Please design the lower front cover of a door-hung toy; it carries four keys and lets the speaker be heard. Datum: middle of the toy's back, X right, Y up, Z out.

- Rear shell rim, Z 8: wing tips (±60.5, −59.4), sides X ±41 between corners at Y −76.6, rounded by 22 mm, and Y −91.6, rounded by 3.5 mm, chin curving to Y −102.6.
- Upper cover: seam from (±68, −58.6) to (±31.7, −44.8), then an arc through (0, −49.4).
- Two 2.6 mm screws from behind at (±31, −84), seats at Z 31. Two 2 mm screws at (±27, −72.5) hold a bracket at Z 33.5.
- Keys, 14.8 mm across, move square to a deck facing 45° up, a cylinder of radius 100 with its crown through (0, −55, 54). On it they sit at (±8.3, 0) and (±24.5, 5.2). Their mat's face lies 10.2 mm below the crown; hold its ends at X ±34.5.
- Speaker baffle: front at Z 40.7, centre (0, −82.5); its round opening, 14 mm across, is centred on (0, −76) and reaches up to Y −69.

Thumbs press hard. 100,000 a year.

The cover needs angled key holes, a grille and several exact seats in one visible piece, so it is moulded in ABS with 2 mm walls.

Everything is laid out for a straight pull along Z. The key holes lean 45°, but the two mould halves can shut on each other inside each hole: one forms its upper wall, the other its lower. That saves a slide with four pins, as all four holes lean the same way. The holes are 15.3 mm, 0.25 mm a side over the keys.

The grille has nine slots, 2.4 mm wide at 4.95 mm pitch, cut along Z. They shorten from 12 mm in the middle to 7.8 mm at the ends and sit at Y −69.6, so the middle three overlap the baffle's opening. Their walls widen toward the back by 1° a side, as straight ones would drag on the mould; the 2.4 mm is kept at Z 56, about the height of the outer face.

Inside, bosses reach down to Z 31 and Z 33.5 with 2.08 and 1.6 mm pilots for thread-forming screws. The 1.6 mm pilots run to Z 48.5, close under the wall's inner face. Stopped at Z 46, they would leave a solid root 4.8 mm thick on a 2 mm wall, which would show as a sink mark beside the grille. What is left is a ring 1.7 mm thick; that is still over the usual 60% of the wall, 1.2 mm, so a faint mark may remain. Three ribs press on the baffle, and two more on the mat's ends, so neither needs screws of its own. Each rib reaches 0.2 mm past the face it meets, to Z 40.5 at the baffle; the soft mat and the bracket give by that much. If the ribs only touched, moulding tolerances could leave mat and speaker loose. The ridge above the grille is rounded by 2.4 mm, the crease below it by 3 mm.

The part in CadQuery (millimetres):

```python
"""Console."""

import math
import cadquery as cq

WALL = 2.0
RIB = 1.2
DRAFT = 0.6  # ribs, bosses and bores
PLAY = 0.25  # a side, between key and hole
LEAD_IN = 0.3  # at the mouth of a hole
SPLIT_Z = 8  # rim of the rear shell
BAND_X = 60.5  # wing tips, to each side of the middle
SEAM_Y, SEAM_CORNER, SEAM_END = -49.4, (31.7, -44.8), (68, -58.6)  # upper cover against console
DECK_TILT, DECK_R, DECK_AT = 45, 100, (0, -55, 54)
GRILLE_TILT, GRILLE_R = 33, 150
CHIN_TILT, CHIN_R = 6, 125
CREASE = (0, -76.5, 51.8)  # grille against chin
CONSOLE_TOP_Z = 64
CONSOLE_FOOT = [(BAND_X, -59.4), (41, -76.6, 22), (41, -91.6, 3.5), -102.6]  # wing tip, waist, chin corner, chin
CONSOLE_TOP = [(54, -45), (37.8, -41.4, 4), (38.4, -89.8, 3.5), -99.8]
SLOT_W, SLOT_PITCH, SLOT_Y, SLOT_LENGTHS = 2.4, 4.95, -69.6, (12, 11.5, 10.8, 9.3, 7.8)
SLOT_DRAFT, SLOT_FACE_Z = 1, 56  # the slots widen toward the back, and have their nominal size at this height
KEY_D = 14.8
INNER_KEY, OUTER_KEY = (8.3, 0), (24.5, 5.2)  # on the deck
KEYS = [(-OUTER_KEY[0], OUTER_KEY[1]), (-INNER_KEY[0], INNER_KEY[1]), INNER_KEY, OUTER_KEY]
SMALL_PILOT = 1.6
SMALL_BOSS = 4.6
SHELL_PILOT = 2.08
SHELL_BOSS = 5.4
CONSOLE_SCREWS, CONSOLE_TUBE_Z = [(31, -84), (-31, -84)], 31
MAT_Z = -10.2
MAT_RIB_X = 34.5
SQUEEZE = 0.2  # by which the ribs press on baffle and mat
SPEAKER_AT = (0, -82.5)
SPEAKER_Z0 = 33.5
SPEAKER_Z1 = 39.5
BRACKET_SCREWS = [(27, -72.5), (-27, -72.5)]


def tilted(at, angle):
    """A plane at this point, turned about X."""
    a = math.radians(angle)
    return cq.Plane(origin=at, xDir=(1, 0, 0), normal=(0, -math.sin(a), math.cos(a)))


DECK = tilted(DECK_AT, -DECK_TILT)
GRILLE = tilted(CREASE, GRILLE_TILT)
CHIN = tilted(CREASE, CHIN_TILT)


def slope(angle):
    return math.tan(math.radians(angle))


def pilot(at, z0, z1, d=SMALL_PILOT):
    """For a thread-forming screw: a hole from its mouth at z0 up to z1, with a lead-in of 45 degrees."""
    r = d / 2
    return (
        cq.Workplane("XZ")
        .polyline([
            (0, z0 - 0.05),
            (r + LEAD_IN, z0 - 0.05),
            (r + LEAD_IN, z0),
            (r, z0 + LEAD_IN),
            (r - (z1 - z0 - LEAD_IN) * slope(0.5), z1),
            (0, z1),
        ])
        .close()
        .revolve(360, (0, 0, 0), (0, 1, 0))
        .translate((at[0], at[1], 0))
    )


def barrel(frame, radius, inset=0, length=200):
    """What lies under a cylinder whose crown runs along the frame's Y axis."""
    end = frame.toWorldCoords((0, -length / 2, -radius))
    plane = cq.Plane(origin=end, xDir=frame.zDir * -1, normal=frame.yDir)
    return cq.Workplane(plane).circle(radius - inset).extrude(length)


def console_ground():
    """All that lies on the console's side of its seam with the upper cover."""
    (x0, y0), (x1, y1) = SEAM_END, SEAM_CORNER
    return (
        cq.Workplane("XY", origin=(0, 0, 72))
        .moveTo(x0, -120)
        .lineTo(x0, y0)
        .lineTo(x1, y1 + 0.3)
        .threePointArc((0, SEAM_Y + 0.3), (-x1, y1 + 0.3))
        .lineTo(-x0, y0)
        .lineTo(-x0, -120)
        .close()
        .extrude(2 - 72, taper=DRAFT)
    )


def console_outline(row, inset, z):
    (x0, y0), (x1, y1, r1), (x2, y2, r2), chin = row
    lean = 1.15 if row is CONSOLE_TOP else 0.5
    x0, x1, x2 = x0 - inset, x1 - inset, x2 - inset
    y0, y1, y2 = y0 + lean * inset, y1 + lean * inset, y2 + 0.6 * inset
    wire = (
        cq.Workplane("XY", origin=(0, 0, z))
        .moveTo(x2, y2)
        .lineTo(x1, y1)
        .lineTo(x0, y0)
        .lineTo(x0, -30)
        .lineTo(-x0, -30)
        .lineTo(-x0, y0)
        .lineTo(-x1, y1)
        .lineTo(-x2, y2)
        .threePointArc((0, chin + inset), (x2, y2))
        .close()
        .val()
    )
    face = cq.Face.makeFromWires(wire)
    for y, r in ((y2, r2 - inset), (y1, r1 + inset)):
        face = face.fillet2D(r, [v for v in face.Vertices() if abs(v.Y - y) < 0.001])
    return face.outerWire()


def console_body(inset=0):
    foot = console_outline(CONSOLE_FOOT, inset, SPLIT_Z - 0.2 * inset)
    top = console_outline(CONSOLE_TOP, inset, CONSOLE_TOP_Z)
    return (
        cq.Workplane(obj=cq.Solid.makeLoft([foot, top], True))
        .intersect(barrel(DECK, DECK_R, inset))
        .intersect(barrel(GRILLE, GRILLE_R, inset).union(barrel(CHIN, CHIN_R, inset)))
    )


def key_hole_depth(at):
    return WALL + 0.4 + (abs(at[0]) + KEY_D / 2 + PLAY) ** 2 / (2 * DECK_R - 12)


def on_deck(y, z):
    """A point of the deck's frame, as (Y, Z)."""
    return DECK.toWorldCoords((0, y, z)).toTuple()[1:]


def across(y):
    """Picks the edge that crosses the middle at this Y."""
    return lambda e: abs(e.Center().x) < 1 and abs(e.Center().y - y) < 3 and e.Center().z > 45


def is_side(f):
    box = f.BoundingBox()
    return box.zmin < SPLIT_Z + 1 and box.zmax > 20 and f.Center().y < -57


def console_skin():
    skin = console_body()
    skin = skin.edges().filter(across(-62)).fillet(2.4)  # the deck's ridge
    skin = skin.edges().filter(across(CREASE[1])).fillet(3)
    return skin.faces().filter(is_side).edges().filter(lambda e: e.BoundingBox().zmin > 20).fillet(1.8)


within = console_body(WALL / 2)
console = console_skin().cut(console_body(WALL)).intersect(console_ground())

# Bosses for the rear shell and the bracket
shell_bosses = (
    cq.Workplane("XY", origin=(0, 0, 52))
    .pushPoints(CONSOLE_SCREWS)
    .circle((SHELL_BOSS + 0.5) / 2)
    .extrude(CONSOLE_TUBE_Z - 52, taper=DRAFT)
)
bracket_bosses = (
    cq.Workplane("XY", origin=(0, 0, 56))
    .pushPoints(BRACKET_SCREWS)
    .circle((SMALL_BOSS + 0.3) / 2)
    .extrude(SPEAKER_Z0 - 56, taper=DRAFT)
)
console = console.union(shell_bosses.intersect(within)).union(bracket_bosses.intersect(within))
for at in CONSOLE_SCREWS:
    console = console.cut(pilot(at, CONSOLE_TUBE_Z, 45, SHELL_PILOT))
for at in BRACKET_SCREWS:
    console = console.cut(pilot(at, SPEAKER_Z0, 48.5))  # up to the wall, against sink marks

# Three ribs bear on the speaker's baffle, two on the ends of the key mat
for angle in (12, 168, 270):
    rib = (
        cq.Workplane("XY", origin=(13.4, 0, 54))
        .rect(2.4, 1.4)
        .extrude(SPEAKER_Z1 + RIB - SQUEEZE - 54, taper=DRAFT)
        .rotate((0, 0, 0), (0, 0, 1), angle)
        .translate((SPEAKER_AT[0], SPEAKER_AT[1], 0))
    )
    console = console.union(rib.intersect(within))
(y0, z0), (y1, z1), (y2, z2) = on_deck(11, MAT_Z - SQUEEZE), on_deck(-0.1, MAT_Z - SQUEEZE), on_deck(-0.1, MAT_Z - 2.2)
seat = (
    cq.Workplane("YZ", origin=(30, 0, 0))
    .polyline([(y0, z0), (y1, z1), (y2, z2), (y2 - 1.2, z2), (y2 - 1.4, 58), (y0 + 0.3, 58)])
    .close()
    .extrude(10)
)
mat_rib = (
    cq.Workplane("XY", origin=(MAT_RIB_X, -60, 58))
    .rect(1.5, 20)
    .extrude(36 - 58, taper=DRAFT)
    .intersect(seat)
    .intersect(within)
)
console = console.union(mat_rib).union(mat_rib.mirror("YZ"))

# Key holes and the speaker's grille
for at in KEYS:
    depth = key_hole_depth(at)
    key_hole = cq.Workplane(DECK).workplane(offset=-depth).moveTo(*at).circle(KEY_D / 2 + PLAY).extrude(depth + 6)
    console = console.cut(key_hole)
wider = 2 * (SLOT_FACE_Z - 46) * slope(SLOT_DRAFT)  # at the slots' lower end
for k in range(-4, 5):
    slot = (
        cq.Workplane("XY", origin=(k * SLOT_PITCH, SLOT_Y, 46))
        .slot2D(SLOT_LENGTHS[abs(k)] + wider, SLOT_W + wider, 90)
        .extrude(64 - 46, taper=SLOT_DRAFT)
    )
    console = console.cut(slot)

result = console
```
